Grippers bolt to this last turning part of a robot arm. Distances are measured back from the tool face.

- Tool side to ISO 9409-1-80-6-M8: 100 mm rim, six M8 on an 80 mm circle, an 8 H7 dowel hole on the same circle, a 50 H7 bore.
- A 40 mm hose bundle passes through the middle.
- Bearing 70 × 100 × 13 at 34 to 47 mm. Its inner ring must be clamped.
- The drive gear's face is at 46 mm, with a 54 mm spigot 2.5 mm long and six M4 threads on a 61 mm circle. Its shoulder, at 47.5 mm, presses on the bearing's inner ring through a 0.5 mm shim.
- A lip seal for an 80 mm shaft runs at 19 to 26 mm; its fixed holder ends at 19.
- Load 25 kg; peaks of 100 N m in rotation and 180 N m in tilt.
- Grease inside must not reach the tool; 2,000 a year.

All the interfaces are round and share one axis, so the flange is turned from C45 tube. The seal land is hardened, then ground together with the bearing seat and both bores, which keeps them true to each other.

Six M4 screws go in from the tool face and pull the gear toward the flange. The flange ends 0.3 mm short of the gear, so the whole force clamps the bearing's inner ring between the two shoulders. At a friction of 0.1 and a radius of 37 mm, 100 N m needs 4.5 kN a screw, within reach of a class 12.9 M4.

The screw heads sit in counterbores 14 mm deep, clear of the gripper. They stand on a smaller circle than the M8 holes and are turned 30° from them.

The rim is 18 mm thick. The M8 threads are 12 mm deep and their holes end blind, so grease has no way out through them. The M4 holes do run through, from the gap at the gear to the tool face, so the clamped faces of the ring, the shim and both shoulders get flange sealant, which keeps grease out of the gap. The 50 mm bore leaves 5 mm round the hoses.

The model, in CadQuery:

```python
"""Tool flange. The origin is the wrist's centre, 90 mm behind the tool face, and z points toward the tool."""

import math
import cadquery as cq

PITCH = 1.25  # ISO metric coarse, M8
TAP_DRILL = 6.8
CLEAR = 4.5
LEAD_IN = 0.5

FLANGE_FACE = 90
CLAMP_GAP = 0.3
PUSH_FIT = 0.01  # the bearing's inner ring slides onto its seat (g5) and is held by the clamp alone
J6_BEARING = (70, 100, 13)
J6_BEARING_AT = 43


def drilled(d, depth, drill, drill_depth, point=140):
    """A blind hole's cutter, from 1 mm above the origin down; point is the drill's angle."""
    r, core = d / 2, drill / 2
    points = [(0, -drill_depth - core / math.tan(math.radians(point / 2))), (core, -drill_depth)]
    if r > core:
        points += [(core, -depth), (r, -depth)]
    points += [(r, 1), (0, 1)]
    return cq.Workplane("XZ").polyline(points).close().revolve(360, (0, 0, 0), (0, 1, 0))


start = J6_BEARING_AT + 1 + CLAMP_GAP
seat = (J6_BEARING[0] - PUSH_FIT) / 2

outside = [
    (seat - LEAD_IN, start),
    (seat, start + LEAD_IN),
    (seat, 56),
    (40 - LEAD_IN, 56),
    (40, 56 + LEAD_IN),
    (40, 72),
    (50 - LEAD_IN, 72),
    (50, 72 + LEAD_IN),
    (50, FLANGE_FACE - LEAD_IN),
    (50 - LEAD_IN, FLANGE_FACE),
]
inside = [
    (27 + LEAD_IN, start),
    (27, start + LEAD_IN),
    (27, 47),
    (25 + LEAD_IN, 47),
    (25, 47 + LEAD_IN),
    (25, FLANGE_FACE - LEAD_IN),
    (25 + LEAD_IN, FLANGE_FACE),
]

# ISO 9409-1-80-6-M8
piece = (
    cq.Workplane("XZ")
    .polyline(outside + inside[::-1])
    .close()
    .revolve(360, (0, 0, 0), (0, 1, 0))
)

# Counterbored clamp screws
piece = (
    piece.copyWorkplane(cq.Workplane("XY", origin=(0, 0, FLANGE_FACE)))
    .polarArray(61 / 2, 0, 360, 6)
    .cboreHole(CLEAR, 8, 14)
)

# Tapped holes for the tool
tapped = drilled(8, 12, TAP_DRILL, 12 + 2 * PITCH).translate((40, 0, FLANGE_FACE))
for angle in range(30, 360, 60):
    piece = piece.cut(tapped.rotate((0, 0, 0), (0, 0, 1), angle))

# Reamed hole for the locating pin
piece = piece.cut(drilled(8, 9, 7.8, 10).translate((40, 0, FLANGE_FACE)))

# One of two witness dots that line up across a joint at its zero
zero_mark = drilled(3, 1.5, 3, 1.5).rotate((0, 0, 0), (1, 0, 0), -90).translate((0, 50, 76))
piece = piece.cut(zero_mark)

result = piece
```
